The robot's body is a tube of 1.5 mm aluminium sheet, open below. It needs something at its foot that ties it to the floor plate, so that the body braces the structure inside. 300 a year.

Datum: the robot's centre. The tube measures 476 x 452 mm outside, with 140 mm corners and sides crowned to 1,100 mm. Its foot hangs 12 mm above the floor plate. The plate has 4.5 mm holes for M4 screws from below at (±223.1, ±104) and (±139.2, ±204). On the plate runs a light strip, 10 mm high, from 14 to 20 mm inside the tube's outline; it must shine out under the foot.

The body is lowered over a tank of 402 x 410 mm with 110 mm corners, and over two frames that reach x = ±227 and y = ±80, with 6 mm corners. A knock on the mast pulls at one screw with up to 95 N. The body is powder coated afterwards.

A closed floor is ruled out by the tank, so this is a ring that follows the tube's inside with 0.1 mm of play and is welded to it. It is laser-cut from 4 mm 5052, the same alloy as the tube, which welds well and takes the same coat.

The ring is 10.4 mm wide. At the eight screws it grows ears of 13 mm with 7.1 mm holes, into which standoffs are pressed; they bridge the gap to the plate and pass about 1 mm outside the light strip. The ears still clear the tank's corners by more than 2 mm. A pull of 95 N, 8 mm from the tube's wall, gives about 22 MPa in an ear.

Where the inner frames pass, a notch of 458 x 164 mm leaves 2 mm of air. It also thins the ring to about 5 mm near the notch's ends. There the ring relies on the tube to which it is welded.

The part in CadQuery (millimetres):

```python
"""Bottom frame."""

import math
import cadquery as cq

BODY_W, BODY_D = 476, 452
CORNER, CROWN = 140, 1100
LAND = 4  # flat between two rolled radii
BODY_T = 1.5
GLUE_GAP = 0.1
HOOP_T, HOOP_GROW, HOOP_EAR_D, HOOP_NOTCH = 4, -12, 13, (458, 164)  # the bottom frame, which passes over tank and side frames
HOOP_POST_GROW, HOOP_POST_ANGLES, HOOP_POST_D = -9.5, (10, 70), 7.1  # two standoffs in each corner tie it to the floor plate


def polar(radius, angle, centre=(0, 0)):
    return centre[0] + radius * math.cos(math.radians(angle)), centre[1] + radius * math.sin(math.radians(angle))


def corners(size, inset=0):
    """The four corners of a centred rectangle."""
    return [(i * (size[0] / 2 - inset), k * (size[1] / 2 - inset)) for i in (-1, 1) for k in (-1, 1)]


SIDE_CENTRE, BACK_CENTRE = (BODY_W / 2 - CROWN, 0), (0, BODY_D / 2 - CROWN)
CORNER_REACH = math.hypot(CROWN - CORNER, LAND)
CENTRE_LINE = math.degrees(math.atan2(BACK_CENTRE[1], -SIDE_CENTRE[0]))
CENTRE_SPREAD = math.degrees(math.acos(math.dist(SIDE_CENTRE, BACK_CENTRE) / 2 / CORNER_REACH))
LAND_SKEW = math.degrees(math.asin(LAND / CORNER_REACH))
CORNER_CENTRE = polar(CORNER_REACH, CENTRE_LINE + CENTRE_SPREAD, SIDE_CENTRE)
CORNER_FROM, CORNER_TO = CENTRE_LINE + CENTRE_SPREAD - LAND_SKEW, CENTRE_LINE + 180 - CENTRE_SPREAD + LAND_SKEW


def land(grow):
    """The ends of the flat between a side's crown and the corner."""
    return polar(CROWN + grow, CORNER_FROM, SIDE_CENTRE), polar(CORNER + grow, CORNER_FROM, CORNER_CENTRE)


def plan(grow):
    """The robot's outline, grown all round."""
    side, start = land(grow)
    middle = polar(CORNER + grow, (CORNER_FROM + CORNER_TO) / 2, CORNER_CENTRE)
    end, back = polar(CORNER + grow, CORNER_TO, CORNER_CENTRE), polar(CROWN + grow, CORNER_TO, BACK_CENTRE)
    outline = cq.Workplane("XY").moveTo(*side)
    for k in (1, -1):  # each half turn runs over two corners
        outline = (
            outline.lineTo(k * start[0], k * start[1])
            .threePointArc((k * middle[0], k * middle[1]), (k * end[0], k * end[1]))
            .lineTo(k * back[0], k * back[1])
            .threePointArc((0, k * (BODY_D / 2 + grow)), (-k * back[0], k * back[1]))
            .lineTo(-k * end[0], k * end[1])
            .threePointArc((-k * middle[0], k * middle[1]), (-k * start[0], k * start[1]))
            .lineTo(-k * side[0], k * side[1])
            .threePointArc((-k * (BODY_W / 2 + grow), 0), (-k * side[0], -k * side[1]))
        )
    return outline.close()


HOOP_POSTS = [(i * x, k * y) for x, y in (polar(CORNER + HOOP_POST_GROW, angle, CORNER_CENTRE) for angle in HOOP_POST_ANGLES) for i, k in corners((2, 2))]

ears = cq.Workplane("XY").pushPoints(HOOP_POSTS).circle(HOOP_EAR_D / 2).extrude(HOOP_T)
notch = cq.Workplane("XY").box(*HOOP_NOTCH, 4 * HOOP_T).edges("|Z").fillet(8)
post_holes = cq.Workplane("XY").pushPoints(HOOP_POSTS).circle(HOOP_POST_D / 2).extrude(2 * HOOP_T, both=True)

result = (
    plan(-BODY_T - GLUE_GAP)
    .extrude(HOOP_T)
    .cut(plan(HOOP_GROW).extrude(HOOP_T))
    .union(ears)
    .cut(notch)
    .cut(post_holes)
)
```
